Design the hollow rod of a stopper cylinder: it joins a piston below to a head that pallets run against. Heights count from its lower end.

- Piston: pilot 30.96 x 4.5 mm with an O-ring, then an M30 x 1 stud to height 15.5; tightened to 200 N m.
- Head: a 40 H7 bore takes the rod from 79 to 81.5, M36 x 1 above; tightened to 280 N m.
- The rod must be held for both without marking its running surface.
- A damper, 25.9 mm across, drops in from above and reaches down to 17.5. Its wheel rests on the rod's end at 94.5.
- A 40 mm bush guides the rod, from 6.5 to 36.5 when raised. A rod seal runs above it. Stroke 30 mm.
- Load: 5,000 N sideways at 156.5, balanced by the bush and by the piston at -21.5; 2 million times at lower load.
- Damp air, dust, 5 to 60 °C. 1,500 a year.

The rod bends, slides through a seal and stands in damp air. I take stainless 420, turned from bar, quenched and tempered to 34 HRC, then ground and polished.

Outside it is 39.96 mm. The bore is 26 mm for the damper and opens to M30 x 1 and a 31 mm pilot at the bottom. The full diameter runs up to 81.5, so the head's bore centres on it and the thread doesn't have to.

The weak place is the relief under the M36 thread: 34.4 mm outside, 26 inside. There 5,000 N x 74 mm = 370 N m gives 137 N/mm2. The relief is fully rounded, radius 1, against fatigue.

Four slots in the top, 6 wide and 3 deep, take a castle key. For the head, the key reaches them through the M36 thread, so it is 34.8 mm across at most. At 280 N m each flank then carries about 4.6 kN on 13 mm2, or 350 N/mm2, which the tempered steel bears. The ground surface stays untouched.

The part in CadQuery (millimetres):

```python
"""Piston rod."""

import math
import cadquery as cq

FINE_PITCH = 1  # of all fine metric threads
RELIEF_W, RELIEF_DEEP = 2, 0.8  # thread relief
LEAD_IN = 0.5
STROKE = 30
BARREL_L = 107
BORE_CLIP_GROOVE = (67, 11, 2.15)  # DIN 472 64 x 2
SPIGOT_L = 21
ROD_D = 40
PAD_T = 3
LIP_H = 1.5
BORE_CLIP_T = 2
CAP_Z = BORE_CLIP_GROOVE[1] + BORE_CLIP_T
CAP_H = 10
PISTON_Z = CAP_Z + CAP_H + PAD_T + STROKE
PISTON_H = BARREL_L - SPIGOT_L - PAD_T - PISTON_Z
PILOT_D = 31
PISTON_THREAD_D = 30
PISTON_SEAT = PISTON_H + LIP_H
ROD_Z, CLEVIS_Z, ROD_TOP_Z = PISTON_Z + PISTON_SEAT, 163.5, 179
HEAD_PILOT = 2.5  # the rod's full diameter enters the head's bore
ROD_L, ROD_SHOULDER = ROD_TOP_Z - ROD_Z, CLEVIS_Z + HEAD_PILOT - ROD_Z
ROD_GROUND = ROD_D - 0.04  # f7
ROD_BORE, HEAD_THREAD_D, ROD_PILOT_L, ROD_THREAD, ROD_CORE_L = 26, 36, 5, 17, 19
ROD_CORE = PISTON_THREAD_D - FINE_PITCH
ROD_OUTSIDE = [(ROD_GROUND, 0, LEAD_IN), (ROD_GROUND, ROD_SHOULDER, LEAD_IN), (HEAD_THREAD_D, ROD_SHOULDER), (HEAD_THREAD_D, ROD_L, RELIEF_DEEP)]
ROD_INSIDE = [(PILOT_D, 0, 0.8), (PILOT_D, ROD_PILOT_L), (PISTON_THREAD_D, ROD_PILOT_L), (PISTON_THREAD_D, ROD_THREAD), (ROD_CORE, ROD_THREAD),
              (ROD_CORE, ROD_CORE_L), (ROD_BORE, ROD_CORE_L), (ROD_BORE, ROD_L, LEAD_IN)]
ROD_RELIEF = (HEAD_THREAD_D - 2 * RELIEF_DEEP, ROD_SHOULDER, RELIEF_W)  # fully rounded, against fatigue
KEY_SLOTS, KEY_SLOT_W, KEY_SLOT_DEEP = 4, 6, 3  # a castle key holds the rod here while piston and head are tightened


def chamfered(points):
    """A turned outline as plain (diameter, height) points: a corner that has a third value is cut at 45 degrees."""
    out = []
    for k, (d, z, *cut) in enumerate(points):
        if not cut:
            out.append((d, z))
            continue
        for other in (points[k - 1], points[(k + 1) % len(points)]):
            run = math.hypot((other[0] - d) / 2, other[1] - z)
            out.append((d + (other[0] - d) * cut[0] / run, z + (other[1] - z) * cut[0] / run))
    return out


def turned(outside, inside):
    """The section between two outlines, revolved about Z."""
    points = [(d / 2, z) for d, z in chamfered(outside + inside[::-1])]
    return cq.Workplane("XZ").polyline(points).close().revolve(360, (0, 0), (0, 1))


def radial_slots(count, reach, width, deep):
    """Slots that run outward from the axis, from z = 0 up."""
    return (
        cq.Workplane("XY")
        .polarArray(reach / 2, 0, 360, count)
        .box(reach, width, deep, centered=(True, True, False))
    )


relief = cq.Solid.makeTorus(
    (ROD_RELIEF[0] + RELIEF_W) / 2, RELIEF_W / 2, cq.Vector(0, 0, ROD_SHOULDER + RELIEF_W / 2), cq.Vector(0, 0, 1)
)
key_slots = radial_slots(KEY_SLOTS, ROD_D, KEY_SLOT_W, KEY_SLOT_DEEP).translate((0, 0, ROD_L - KEY_SLOT_DEEP))

result = turned(ROD_OUTSIDE, ROD_INSIDE).cut(cq.Workplane(obj=relief)).cut(key_slots)
```
